With the power off, students turn an engraver's lead screws by hand, and this grip sits on the screw's free end; two machine axes use it, so 400 are needed a year. The 8 mm screw end, threaded Tr8 x 4 to its tip, stands 17 mm out of a flat plate, in which an 8 x 19 x 6 mm ball bearing lies flush; the grip must press on the bearing's inner ring alone (11.5 mm across) and hold the screw against a 120 N pull into the plate. Turning by hand takes at least 44 N mm, and under power the grip spins at up to 500 rpm near people's fingers.

It spins near hands, so it is a plain round body without a crank or spokes, turned from 6061 and anodised black.

At 35 mm across, 44 N mm takes 44 / 17.5 = 2.5 N at the rim. The outer 9 mm is a knurled band, and the neck behind it is 1 mm smaller.

A hub 11 mm across and 2 mm high touches only the inner ring and keeps the rest of the knob 2 mm off the plate. The 8 mm bore is 17.5 mm deep, so the hub meets the bearing before the screw's end meets the bottom.

Two M4 set screws at right angles hold the pull, with threadlocker. They sit 14 mm from the hub's face, under the knurled band. At 12 mm long they end 1.5 mm below the surface and can't catch a finger.

The part in CadQuery (millimetres):

```python
"""Knob."""

import cadquery as cq

EDGE = 0.5  # chamfers on the neck and lead-in of the bore
SCREW_D = 8
KNOB_D, KNOB_NECK_D, KNOB_L, KNOB_GRIP = 35, 34, 20, 9
KNOB_HUB_D, KNOB_HUB, KNOB_BORE, KNOB_SCREW = 11, 2, 17.5, 14  # hub and bore
SET_SCREW_ANGLES = (0, 90)  # set screws go in with medium threadlocker


def turned(points):
    """A round body from its half section (r, z)."""
    return cq.Workplane("XZ").polyline(points).close().revolve(360, (0, 0), (0, 1))


bore = SCREW_D

grip = KNOB_L - KNOB_GRIP
body = turned([(0, 0), (KNOB_HUB_D / 2, 0), (KNOB_HUB_D / 2, KNOB_HUB), (KNOB_NECK_D / 2 - EDGE, KNOB_HUB), (KNOB_NECK_D / 2, KNOB_HUB + EDGE), (KNOB_NECK_D / 2, grip - EDGE),
               (KNOB_D / 2, grip), (KNOB_D / 2, KNOB_L - 1), (KNOB_D / 2 - 1, KNOB_L), (0, KNOB_L)])
body = (
    body.cut(cq.Workplane("XY").circle(bore / 2).extrude(KNOB_BORE))
    .faces("<Z")
    .edges(cq.selectors.RadiusNthSelector(0))
    .chamfer(EDGE)
)

set_screw = cq.Workplane("YZ", origin=(0, 0, KNOB_SCREW)).circle(4 / 2).extrude(KNOB_D)
for angle in SET_SCREW_ANGLES:
    body = body.cut(set_screw.rotate((0, 0, 0), (0, 0, 1), angle))

result = body
```
